The liquid tank of a spraying drone hangs between four splayed legs. Design the bracket that ties it to each leg.

The leg is a 20 mm tube that leans 20° from upright, its top towards the tank. Datum: where its axis crosses the level of the tank's threaded bosses. Two M4 bosses, 12 mm across, face upward 34 mm inboard of the datum and 28 mm apart, fore and aft. The tank's side wall rises 46 mm inboard. The leg has a 4.5 mm cross hole, parallel to the tank's side, 16 mm up its axis from the datum.

Full tank, battery and pump weigh about 23.5 kg and sit towards the rear, so each rear bracket carries about 37 % of them. At 2.3 g that is 200 N, pulling down on the bosses. Pesticide runs over it daily. Volume is 4,000 a year; one shape must serve all four corners.

The pull acts 34 mm beside the leg, so the bracket is a short cantilever: a sleeve round the tube and a level foot that lies on the bosses. PA6-GF30, injection moulded, gives both in one piece.

The foot is 4 mm thick and 40 mm wide, and ends 40 mm inboard, 6 mm short of the tank's wall. At the sleeve it bends with 200 N × 20 mm. On 107 mm³ that is 37 MPa, even without the upright rib that runs between the two screws.

The tool opens along the leg, so the sleeve's bore needs no slide, and the foot's edges are drafted in that slanting direction. The bore is 20.12 mm at its waist and widens both ways. An M4 bolt through sleeve and leg stops it from sliding.

The shape is symmetrical fore and aft, so the same piece fits every corner. Screw and bolt holes are drilled in a jig.

The model, in CadQuery:

```python
"""Tank hanger. The origin is the datum; z runs up the leaning leg, and the tank lies towards -x."""

import math
import cadquery as cq

CLEAR = {3: 3.4, 4: 4.5}
MOULD_DRAFT = 1
BORE_DRAFT = 0.55
LEG_FIT = 20.12
LEG_SPLAY = 20
SKID_X = 322
SKID_Z = 16
TEE_D = 26.5
FLANGE_T = 4
HANGER_HIGH, HANGER_BOLT, HANGER_W = 26, 16, 40
WING_LEVELS = [(270, 118, -90, 100, 10, 10), (336, 178, -111, 121, 30, 30), (358, 179, -112, 122, 30, 30)]
LEDGE_Z = WING_LEVELS[2][0]
BOSS_FLANGE = (12, 1.5)
HANGER_X, HANGER_PITCH = 163, 28


def tan(degrees):
    return math.tan(math.radians(degrees))


def turned(profile):
    """A solid of revolution about z from (radius, z) corners."""
    return cq.Workplane("XZ").polyline(profile).close().revolve(360, (0, 0, 0), (0, 1, 0))


def waisted(d, half, angle):
    """A cored hole that widens both ways from z = 0."""
    return turned([(0, -half), (d / 2 + half * tan(angle), -half), (d / 2, 0), (d / 2 + half * tan(angle), half), (0, half)])


SPLAY = math.radians(LEG_SPLAY)
LEVEL = cq.Plane(
    origin=(0, 0, 0),
    xDir=(math.cos(SPLAY), 0, -math.sin(SPLAY)),
    normal=(math.sin(SPLAY), 0, math.cos(SPLAY)),
)  # a level plane, seen from a leg
HANGER_Z = LEDGE_Z + BOSS_FLANGE[1]
HANGER_RUN = (HANGER_Z - SKID_Z) / math.cos(SPLAY)
HANGER_REACH = SKID_X - HANGER_RUN * math.sin(SPLAY) - HANGER_X
HANGER_SCREWS = [(-HANGER_REACH, side * HANGER_PITCH / 2) for side in (-1, 1)]
HANGER_WAIST = HANGER_HIGH / 2 - 2


def level_plate(length, width, shift):
    """A level plate over the origin, whose edges are drafted along the leg."""
    inset = 0.2
    lower = cq.Sketch().rect(length, width).vertices().fillet(4).reset()
    upper = cq.Sketch().rect(length - 2 * inset, width - 2 * inset).vertices().fillet(4 - inset).reset()
    return (
        cq.Workplane(LEVEL)
        .placeSketch(
            lower.moved(cq.Location(cq.Vector(shift, 0, 0))),
            upper.moved(cq.Location(cq.Vector(shift - FLANGE_T * tan(LEG_SPLAY), 0, FLANGE_T))),
        )
        .loft(ruled=True)
    )


drilled = True

r, tip = TEE_D / 2, HANGER_REACH + 6
rib = (
    cq.Workplane("XZ")
    .polyline([(-r + 2, 0), (-r + 2, HANGER_HIGH - 2), (-tip + 5, tip * tan(LEG_SPLAY) + 1)])
    .close()
    .extrude(2, both=True)
    .intersect(cq.Workplane("XY").rect(4 * tip, 3.6).extrude(HANGER_HIGH, taper=MOULD_DRAFT))
)
above = cq.Workplane(LEVEL).box(4 * tip, 4 * tip, 2 * tip, centered=(True, True, False))

hanger = (
    turned([(0, -8), (r + 0.2, -8), (r - 0.2, HANGER_HIGH), (0, HANGER_HIGH)])
    .union(rib)
    .intersect(above)
    .union(level_plate(tip, HANGER_W, -tip / 2))
    .cut(waisted(LEG_FIT, HANGER_HIGH, BORE_DRAFT).translate((0, 0, HANGER_WAIST)))
)
if drilled:
    screws = cq.Workplane(LEVEL).pushPoints(HANGER_SCREWS).circle(CLEAR[4] / 2).extrude(FLANGE_T + 0.5, both=True)
    bolt = cq.Workplane("XZ", origin=(0, 0, HANGER_BOLT)).circle(CLEAR[4] / 2).extrude(TEE_D, both=True)
    hanger = hanger.cut(screws).cut(bolt)

result = hanger
```
